Coils are wound tightly across the rear end of a motor's armature core. This part keeps them off the core's end face and off the shaft, and also checks the commutator's angle, which the press tool sets.

Datum: the core's rear end face.
- Core: 34 mm across, 11 slots between radii 8.6 and 15.7 mm, parallel teeth 2.3 mm wide, mouths 1.8 mm. Paper slot liners run on 1.5 mm past the face and should locate the part.
- Shaft: 10 mm in diameter, from the face to 17.5 mm behind it.
- Commutator: a boss 13 mm across ends at 17.5 mm. It has a notch 2.6 mm wide and 1.5 mm deep, which must line up with the middle of a tooth. The commutator is pressed onto the shaft from behind, over a knurled seat that runs from 33 to 17.5 mm behind the core.
- The surrounding magnets have a 35 mm bore.
- Winding temperature up to 155 °C; 3400 r/min.
- Needed: 20,000 a year.

Eleven thin arms, a collar and a key in one insulating piece point to injection moulding. Glass-filled nylon stays stiff under the wire's pull; at 155 °C it has to be a heat-stabilised grade.

The star is 1.5 mm thick and 33.6 mm across, just inside the core's edge. Its openings are 0.04 mm smaller than the slots all round, so the liners rest on plastic and not on the sheets' sharp edges. The liners passing through also fix its angle.

The collar has a 10.2 mm bore and a 1.3 mm wall at its root, with a flare where it meets the star, and half a degree of draft. It ends 17.2 mm from the core, 0.3 mm short of the boss, so the commutator is never stopped by plastic.

From there a key 2.5 mm wide reaches 1.5 mm further, in line with a tooth. It enters the notch by 1.2 mm, and its chamfered edges lead it in. But by then the commutator is 14.3 mm onto its press seat, too tight for so small a key to turn, so the key alone does not set the angle. The press tool sets it: a blade in a slot's mouth holds the core, and a sleeve holds the commutator by its wire hooks, with the notch in line with the tooth from the start, to within half a degree, which is the key's play of 0.05 mm a side. The key then only checks it: a bruised key shows, before winding, that the tool is out of line.

The part in build123d (millimetres):

```python
"""End insulator. The rear one, with the commutator's key."""

from math import cos, radians, tan
from build123d import *

ENCODER_H = 18.5
BELL_Z = ENCODER_H  # names in _Z are heights from the motor's back; the core's rear face is at CORE_Z
BRUSH_Z = BELL_Z + 15
LEAD_IN = 0.5
EDGE = 0.3
SLOTS = 11
PITCH = 360 / SLOTS
CORE_D = 34
CORE_Z = 62.5
TOOTH_W, SLOT_ROOT, SLOT_TOP, SLOT_MOUTH = 2.3, 8.6, 15.7, 1.8
ROOT_R, TOP_R = 1.2, 0.5
SLOT_PLAY = 0.04
COMM_L = 14
COMM_Z = BRUSH_Z - 4  # rear end of the commutator's bars
COMM_BOSS_H = 1.5
SHOULDER_D, SHOULDER_Z = 10, COMM_Z + COMM_L + COMM_BOSS_H  # the shaft's middle: the commutator stops on one end of it, the core on the other
STAR_D, STAR_T, COLLAR_WALL, COLLAR_PLAY = CORE_D - 0.4, 1.5, 1.3, 0.2  # end insulators
REAR_COLLAR_L = CORE_Z - SHOULDER_Z - EDGE
KEY_W, KEY_L, KEY_ANGLE = 2.5, 1.5, 180  # on the rear collar: it enters a notch in the commutator's boss, in line with a tooth; the press tool sets that angle, and the key checks it


def slope(angle):
    return tan(radians(angle))


def profile(*points):
    """A half section of (radius, z) points, to be revolved about Z; a third number rounds that corner."""
    with BuildSketch(Plane.XZ) as half:
        Polygon(*[p[:2] for p in points], align=None)
        for p in points:
            if len(p) == 3:
                fillet(half.vertices().sort_by_distance((p[0], p[1], 0))[0], p[2])
    return half.sketch


def slot_half_width(x, inset=0):
    """Between teeth of even width, x from the axis."""
    return x * slope(PITCH / 2) - (TOOTH_W / 2 + inset) / cos(radians(PITCH / 2))


def slot(inset=0, mouth=False):
    """One slot, on +x, less an inset all round."""
    root, top = SLOT_ROOT + inset, SLOT_TOP - inset
    with BuildSketch() as outline:
        Polygon(*[(x, side * slot_half_width(x, inset)) for x, side in ((root, -1), (top, -1), (top, 1), (root, 1))], align=None)
        fillet(outline.vertices().group_by(Axis.X)[0], ROOT_R - inset)
        fillet(outline.vertices().group_by(Axis.X)[-1], TOP_R - inset)
        if mouth:
            with Locations((CORE_D / 2, 0)):
                Rectangle(CORE_D / 4, SLOT_MOUTH)
    return outline.sketch


def insulator(seat_d, length):
    """Star that covers the teeth, with a collar that keeps the coil heads off the shaft; the slot liners clock it to the core. Origin: on the core's end."""
    opening, bore = slot(SLOT_PLAY, mouth=True), (seat_d + COLLAR_PLAY) / 2
    out, draft = bore + COLLAR_WALL, length * slope(0.5)
    with BuildPart(mode=Mode.PRIVATE) as star:
        with BuildSketch():
            Circle(STAR_D / 2)
            with PolarLocations(0, SLOTS):
                add(opening, mode=Mode.SUBTRACT)
        extrude(amount=STAR_T)
        revolve(profile((0, 0), (out + 0.8, 0), (out + 0.8, STAR_T), (out, STAR_T + 0.8), (out - draft, length), (0, length)), Axis.Z)
        revolve(profile((0, 0), (bore + LEAD_IN, 0), (bore, LEAD_IN), (bore, 2 * STAR_T), (bore + draft, length), (0, length)), Axis.Z, mode=Mode.SUBTRACT)
    return star.part


star = insulator(SHOULDER_D, REAR_COLLAR_L + KEY_L)
with BuildPart() as keyed:
    add(star)
    with BuildSketch(Plane.XY.offset(REAR_COLLAR_L)):
        Circle(STAR_D / 2)
        Rectangle(STAR_D, KEY_W, rotation=-KEY_ANGLE, align=(Align.MIN, Align.CENTER), mode=Mode.SUBTRACT)
    extrude(amount=KEY_L, mode=Mode.SUBTRACT)
    chamfer(keyed.faces().sort_by(Axis.Z)[-1].edges().filter_by(GeomType.LINE), EDGE)

result = keyed.part
```
